- Carries a belt-drive motor on the base of a laboratory shaker, and lets a fitter set the belt's tension.
- Datum: motor axis (upright); base top.
- Motor: 80 mm square, 62 mm long, shaft up. Its face has a 50 mm spigot and four M5 threads on a 70 mm circle, at 45°.
- The pulley's hub comes down to 72.8 mm above the base.
- Four M4 studs stand on the base at 72 mm either side, 20 mm before and behind the axis.
- A fixed steel plate stands across the front, 57 mm from the axis. The belt passes through its middle window. The plate can be pushed against on the solid strips beside that window, 60 to 86 mm either side of the axis.
- The endless belt runs forward. To slip it on, the motor must come 7.5 mm nearer the plate than its working place.
- Belt pull from torque: 0.4 N m / 24 mm = 17 N, plus preload.
- Tools reach it only from the rear. 400 a year.

The motor hangs by its face with the shaft up, so the mount is a bridge: a top plate, two legs and two feet, bent from 4 mm S235 and zinc-plated.

Its top is 71.8 mm above the base, 1 mm under the pulley's hub, and the motor's tail then clears the base by 5.8 mm. The legs stand 90 mm apart inside, 5 mm from the motor on each side. The spigot hole is 50.4 mm and centres the motor; the screw holes are 5.5 mm.

The feet have slots that let the mount slide 8 mm either way on its studs, which covers the 7.5 mm for looping the belt on.

Pulling a motor back by hand while tightening nuts gives uneven tension. So each foot has an upturned ear at the front, 24 mm wide, with an M5 thread 26 mm up. Two screws from the rear push off the fixed plate. They are 144 mm apart, so they also set the mount square.

The part in CadQuery (millimetres):

```python
"""Motor mount. It slides on its studs; screws in its ears push it off the fixed plate, and so tighten the belt.

The motor's axis is at x = y = 0, and the front is toward -y. The base's top is at z = 21.2 (PAN_Z), not at 0.
"""

from math import cos, radians, sin
import cadquery as cq

CLEAR = {3: 3.4, 3.5: 4, 4: 4.5, 4.2: 4.8, 5: 5.5, 6: 6.6, 8: 9}


def grid(xs, ys):
    return [(x, y) for y in ys for x in xs]


def both(v):
    return -v, v


def ring(radius, count=4, start=45):
    return [(radius * cos(radians(start + 360 * i / count)), radius * sin(radians(start + 360 * i / count))) for i in range(count)]


BOTTOM_Z = 18
SKIN = 1.2
PAN_T = 2
PAN_Z = BOTTOM_Z + SKIN + PAN_T
JACK_X = 72
JACK_Z = PAN_Z + 26
MOTOR_Z = 89
MOTOR_SCREWS = ring(35)
MOTOR_PILOT = 50
MOUNT_T, MOUNT_X, MOUNT_W, MOUNT_FOOT, MOUNT_EAR, TAKE_UP = 4, 45, 80, 39, (24, 36), 16
MOUNT_SLOTS = grid(both(JACK_X), both(20))


def flange(x, y, z, t, width, height):
    """A flange, centred on x, that bends up from the edge at y of a sheet whose underside is at z."""
    return (
        cq.Workplane("YZ", origin=(x - width / 2, 0, 0))
        .moveTo(y + t, z)
        .lineTo(y, z)
        .tangentArcPoint((-2 * t, 2 * t))
        .lineTo(y - 2 * t, z + height)
        .lineTo(y - t, z + height)
        .lineTo(y - t, z + 2 * t)
        .tangentArcPoint((t, -t))
        .lineTo(y + t, z + t)
        .close()
        .extrude(width)
    )


top, toe, (wide, high) = MOTOR_Z + MOUNT_T, MOUNT_X + MOUNT_FOOT, MOUNT_EAR
mount = (
    cq.Workplane("XZ", origin=(0, MOUNT_W / 2, 0))
    .polyline([
        (-toe, PAN_Z), (-MOUNT_X, PAN_Z), (-MOUNT_X, MOTOR_Z),
        (MOUNT_X, MOTOR_Z), (MOUNT_X, PAN_Z), (toe, PAN_Z),
        (toe, PAN_Z + MOUNT_T), (MOUNT_X + MOUNT_T, PAN_Z + MOUNT_T), (MOUNT_X + MOUNT_T, top),
        (-MOUNT_X - MOUNT_T, top), (-MOUNT_X - MOUNT_T, PAN_Z + MOUNT_T), (-toe, PAN_Z + MOUNT_T),
    ])
    .close()
    .extrude(MOUNT_W)
    .edges("|Y and (not (<X or >X or <Z or >Z))")
    .fillet(MOUNT_T)
    .edges("|Y and (<Z or >Z) and (not (<X or >X))")
    .fillet(2 * MOUNT_T)
)
for x in both(JACK_X):
    mount = mount.union(flange(x, -MOUNT_W / 2, PAN_Z, MOUNT_T, wide, high))

mount = (
    mount.copyWorkplane(cq.Workplane("XY", origin=(0, 0, PAN_Z)))
    .pushPoints(MOUNT_SLOTS)
    .slot2D(TAKE_UP + CLEAR[4], CLEAR[4], 90)
    .cutBlind(MOUNT_T)
)
mount = mount.copyWorkplane(cq.Workplane("XY", origin=(0, 0, top))).hole(MOTOR_PILOT + 0.4, 5)
mount = (
    mount.copyWorkplane(cq.Workplane("XY", origin=(0, 0, top)))
    .pushPoints(MOTOR_SCREWS)
    .hole(CLEAR[5], 5)
)
mount = (
    mount.copyWorkplane(cq.Workplane("XZ", origin=(0, -MOUNT_W / 2 - 2 * MOUNT_T, JACK_Z)))
    .pushPoints([(x, 0) for x in both(JACK_X)])
    .hole(5, 5)
)

result = mount
```
